The last segment of a toy hand's thumb presses objects against the fingers, and the child sets its angle by pulling it out 3 mm, turning it and pushing it home. From the wrist axis, X outward, a 3 mm bar on that axis has a window of 5.2 x 3.2 mm; two 3 mm cheeks, 11.2 mm apart inside, have notches 3.2 mm wide in their rims every 24°, from radius 14 to 16.5 mm; outside the cheeks, a pawl and a strap, 3 mm each, lie on either side with slots at X 30.5, 10.2 mm long in the pawl and from X 23.5 to 38.5 in the strap, where the slot's outer end stops the pull. A foam pad 30 mm wide is tied on at X 48, where the tip must bear up to 8 N; 60,000 are needed a year.

The tip must slide, lock and carry the pad in one plane, so it is a flat 3 mm MDF plate, laser cut.

A tail, 5 mm wide, slides in the bar's window and stays in it when the tip is pulled out. Next comes a shank of 10.9 mm, which turns freely between the cheeks. At X 14.3 it widens to 17.2 mm, and these shoulders sit 2.2 mm deep in a notch of each cheek. A pull of 3 mm frees them. At 8 N on the pad, the notches take 8 x 48 / 15.4 = 25 N between them.

A tab on each side passes through pawl and strap at X 30.5 and ends in a neck for an O-ring. The ring holds both on, and its friction on the strap keeps the tip home.

The head is 28 mm wide, with a 1.2 mm notch in each edge at X 48 that keeps the pad's band in place. It also has a small triangular window.

The model, in OpenSCAD:

```openscad
// Thumb tip. Its shoulders sit in a notch of each cheek. Pulled out along the straps, against the grip of its O-rings, it turns to another notch.

$fn = 96;

BOARD = 3;
FIT = 0.2;
PLAY = 0.3;
SLOT = BOARD + FIT;
BAND_THICK = 1.2;
BAND_WIDE = 1.5;
RING_TAB = 10;
RING_NECK = 6.6;
RING_SEAT = 1.9;
RING_HEAD = 2.6;
BUSH_FLANGE = 1;
CHEEK_NOTCH = 14;
STRAP_END = 41.5;
TIP_RING_X = 30.5;
TIP_TAIL = [6, 5];
HEAD_WIDE = 28;
HEAD_BAND_X = 48;
HEAD_END = 53;
HEAD_WINDOW = [[38.5, 0, 0.8], [46, -3.5, 0.8], [46, 3.5, 0.8]];
eps = 0.01;

HALF = BOARD / 2;
BUSHED = SLOT + 2 * BUSH_FLANGE;
THUMB_GAP = 2 * BOARD + BUSHED;

shank = (THUMB_GAP - PLAY) / 2;
body = THUMB_GAP / 2 + BOARD;
head = HEAD_WIDE / 2;
band = BAND_WIDE / 2;
tail = TIP_TAIL[1] / 2;

// Corners are [x, y, radius].
half = [
    [-TIP_TAIL[0], tail, 1],
    [HALF, tail, 0],
    [HALF, shank, 0],
    [CHEEK_NOTCH + PLAY, shank, 0],
    [CHEEK_NOTCH + PLAY, body, 0],
    [STRAP_END + PLAY, body, 0],
    [HEAD_BAND_X - 3, head, 1],
    [HEAD_BAND_X - band, head, 0.4],
    [HEAD_BAND_X - band, head - BAND_THICK, 0],
    [HEAD_BAND_X + band, head - BAND_THICK, 0],
    [HEAD_BAND_X + band, head, 0.4],
    [HEAD_END, head, 2]
];

function unit(v) = v / norm(v);

// The corners, then their mirror image in reverse order.
function with_mirrored(corners, sx, sy) = concat(corners,
    [for (i = [len(corners) - 1 : -1 : 0])
        [sx * corners[i][0], sy * corners[i][1], corners[i][2]]]);

// The points of an arc that rounds corner p between its neighbours.
function corner_arc(before, p, after, r) =
    let (
        a = unit(before - p),
        b = unit(after - p),
        inner = acos(a * b) / 2,
        centre = p + unit(a + b) * r / sin(inner),
        from = p + a * r / tan(inner) - centre,
        start = atan2(from[1], from[0]),
        turn = (180 - 2 * inner) * sign(cross(b, a)),
        steps = ceil($fn * abs(turn) / 360)
    )
    [for (k = [0 : steps])
        let (t = start + turn * k / steps)
        centre + r * [cos(t), sin(t)]];

// A face inside a list of corners.
module outline(corners) {
    count = len(corners);
    points = [for (c = corners) [c[0], c[1]]];
    polygon([for (i = [0 : count - 1])
        each corners[i][2] > 0
            ? corner_arc(points[(i + count - 1) % count], points[i],
                         points[(i + 1) % count], corners[i][2])
            : [points[i]]]);
}

// A tab along +y with a neck for an O-ring, which its head presses onto the board.
module ring_tab(grip) {
    x = RING_TAB / 2;
    waist = RING_NECK / 2;
    top = grip + RING_SEAT + RING_HEAD;
    outline(with_mirrored([
        [x, -0.5, 0],
        [x, grip, 0],
        [waist, grip, 0],
        [waist, grip + RING_SEAT, 0],
        [x, grip + RING_SEAT, 0],
        [x, top, RING_HEAD - 0.5]
    ], -1, 1));
}

module tip() {
    translate([0, 0, -HALF])
        difference() {
            linear_extrude(BOARD)
                union() {
                    outline(with_mirrored(half, 1, -1));
                    for (side = [0, 1])
                        mirror([0, side])
                            translate([TIP_RING_X, body])
                                ring_tab(2 * BOARD);
                }
            translate([0, 0, -eps])
                linear_extrude(BOARD + 2 * eps)
                    outline(HEAD_WINDOW);
        }
}

tip();
```
